This is the long member of a spraying drone's folding arm, and it carries a motor at its outer end. From its inner end, it sits 55 mm deep in a 40.1 mm socket with an upright 4 mm pin at 31 mm. The motor's axis is at 545 mm. A clamp ring, also bored 40.1 mm, holds the outer end from 500 to 589 mm, with a level 4 mm pin at 544 mm that keeps the rotor upright.

Two 4.2 mm power leads and a 2.5 mm signal lead run inside and leave upward at 493 mm, through a 20 mm opening in the motor mount. A lamp plugs into the open outer end. The motor lifts with up to 150 N. Mass matters, and so does price: 1,600 are needed a year.

The worst bending is at the socket's mouth, 490 mm from the motor: 150 N x 0.49 m = 74 N m. A 40 mm tube with a 1.2 mm wall has a section modulus of 1,378 mm³, which gives 53 MPa, against about 276 MPa yield for 6061-T6. The motor rises by about 3 mm at full lift.

Carbon with a 2 mm wall would save some 15 g per arm, too little for its price.

The tube is sawn to 590 mm, so that it ends just beyond the clamp ring and leaves its mouth free for the lamp. A jig drills the rest:

- 4.1 mm cross holes for both pins, at right angles to each other. The inner one lies inside the bonded socket, which backs up the wall there.
- a 20 mm hole for the leads, in the top wall only. It is 52 mm from the motor's axis, where the bending moment is only 8 N m.

The model, in build123d:

```python
"""Arm tube. x runs outward from the motor's axis, so the inner end, from which the brief measures, lies at x = -545; z points up."""

import math
from functools import cache
from build123d import *

def sin(angle):
    return math.sin(math.radians(angle))


def cos(angle):
    return math.cos(math.radians(angle))


def polar(radius, angle):
    return radius * cos(angle), radius * sin(angle)


ROTOR_CIRCLE = 2100
ARM_SPREAD = 40
ROTOR_ALONG, ROTOR_ACROSS = polar(ROTOR_CIRCLE / 2, 360 / 16)
ARM_REACH = ROTOR_ACROSS / sin(ARM_SPREAD)
FORK_FACE = 42
LOCK_PITCH = 4
STUB_L = 19
SLEEVE_L = 38
SLEEVE_START = 1 - STUB_L
SLEEVE_TURNS = 7
HINGE_AT = FORK_FACE + STUB_L
SOCKET_SEAT = 19
CROSS_PIN_D = 4
CROSS_PIN_AT = SLEEVE_START + SLEEVE_L + SLEEVE_TURNS * LOCK_PITCH + CROSS_PIN_D // 2
TUBE_D, TUBE_WALL, TUBE_L = 40, 1.2, 590
TUBE_START = HINGE_AT + SOCKET_SEAT - ARM_REACH
CLAMP_BOLTS = (-30, -1, 30)
MOUNT_PIN_X = CLAMP_BOLTS[1]
LEAD_HOLE_X = -52
LEAD_HOLE_D = 20
CUT = Mode.SUBTRACT
UP = Vector(0, 0, 1)
X = Vector(1, 0, 0)
Y = Vector(0, 1, 0)


def rod(d, start, way, length, mode=Mode.ADD):
    add(Solid.make_cylinder(d / 2, length, Plane(Vector(start), z_dir=way)), mode=mode)


def bore(d, start, way, depth):
    rod(d, start, way, depth, CUT)


TUBE_PIN_X, TUBE_PIN_HOLE = TUBE_START + CROSS_PIN_AT - SOCKET_SEAT, CROSS_PIN_D + 0.1


@cache
def make_arm_tube():
    with BuildPart() as tube:
        rod(TUBE_D, (TUBE_START, 0, 0), X, TUBE_L)
        bore(TUBE_D - 2 * TUBE_WALL, (TUBE_START, 0, 0), X, TUBE_L)
        bore(TUBE_PIN_HOLE, (TUBE_PIN_X, 0, -TUBE_D), UP, 2 * TUBE_D)
        bore(TUBE_PIN_HOLE, (MOUNT_PIN_X, -TUBE_D, 0), Y, 2 * TUBE_D)
        bore(LEAD_HOLE_D, (LEAD_HOLE_X, 0, 0), UP, TUBE_D)
    return tube.part


result = make_arm_tube()
```
